Design the pin on which a delivery robot's rear caster beam rocks 2.5 degrees each way. Two 6 mm steel lugs on the frame carry it and may be bored to suit. From the rear lug's outer face, the lugs lie at 0 to 6 mm and 74 to 80 mm. Between them the beam turns on two plain bushes, 25.04 mm in bore and 16.5 mm long with their collars, which leave 0.5 mm to each lug. The pin must not turn in the lugs, and must come out to the rear once a fastening at the front is undone. It carries 1.5 kN across its axis, shock included, in splash and dirt. 20 a year.

The bushes set the journal, 24.94 mm, which leaves 0.1 mm of play. With 1,500 N in the middle of a 74 mm span, bending is 27.8 N m over 1,523 mm³, or 18 MPa. C45 is ample, and it turns well. Zinc plating protects it from the splash, but is soft and wears through where the bushes rub, and there the pin would rust. The journal must be hard-chromed instead, and ground to 24.94 mm over the chrome.

To hold the pin from one end, the front is stepped down to a 14 mm spigot. The shoulder at 74 mm meets the inner face of the front lug. An M8 thread in the spigot takes a screw and washer that clamp the lug against that shoulder, so the pin can't turn. The washer is 30 mm across and 4 mm thick, as a standard one of 16 mm would barely overlap the spigot's hole in the lug. The spigot ends at 79.5 mm, 0.5 mm inside the lug's outer face, so the washer bears on the lug and not on the pin. The thread is 18 mm deep. Chamfers of 0.5 mm lead the pin through the bushes from the rear.

The part in CadQuery (millimetres):

```python
"""Beam pin."""

import math
import cadquery as cq

PITCH = {3: 0.5, 4: 0.7, 5: 0.8, 6: 1, 6.35: 1.27, 8: 1.25, 10: 1, 12: 1.75, 16: 1.5, 22: 1.5}
TUBE = 30
RAIL_HALF = 435
END_TUBE_X = RAIL_HALF - TUBE / 2
BEAM_TUBE_X = -310
PIVOT_D = 25
JOURNAL_D, END_THREAD = PIVOT_D - 0.06, 18
BEAM_LUG_T = 6
BEAM_LUGS_X = (-END_TUBE_X + TUBE / 2, BEAM_TUBE_X - TUBE / 2 - BEAM_LUG_T)
BEAM_PIN_END = 14


def tap_drill(d):
    return math.ceil(10 * (d - PITCH[d]) - 0.01) / 10


BEAM_PIN_L = BEAM_LUGS_X[1] - BEAM_LUGS_X[0]
PIN_TIP = BEAM_PIN_L + BEAM_LUG_T - 0.5
BEAM_PIN = [
    (BEAM_PIN_END / 2 - 0.5, PIN_TIP),
    (BEAM_PIN_END / 2, PIN_TIP - 0.5),
    (BEAM_PIN_END / 2, BEAM_PIN_L),
    (JOURNAL_D / 2 - 0.5, BEAM_PIN_L),
    (JOURNAL_D / 2, BEAM_PIN_L - 0.5),
    (JOURNAL_D / 2, 0.5),
    (JOURNAL_D / 2 - 0.5, 0),
]

result = (
    cq.Workplane("XZ")
    .polyline([(0, PIN_TIP), *BEAM_PIN, (0, 0)])
    .close()
    .revolve(360, (0, 0), (0, 1))
    .faces(">Z")
    .workplane(origin=(0, 0, PIN_TIP))
    .cboreHole(tap_drill(8), 8, END_THREAD, depth=END_THREAD + 2 * PITCH[8])
)
```
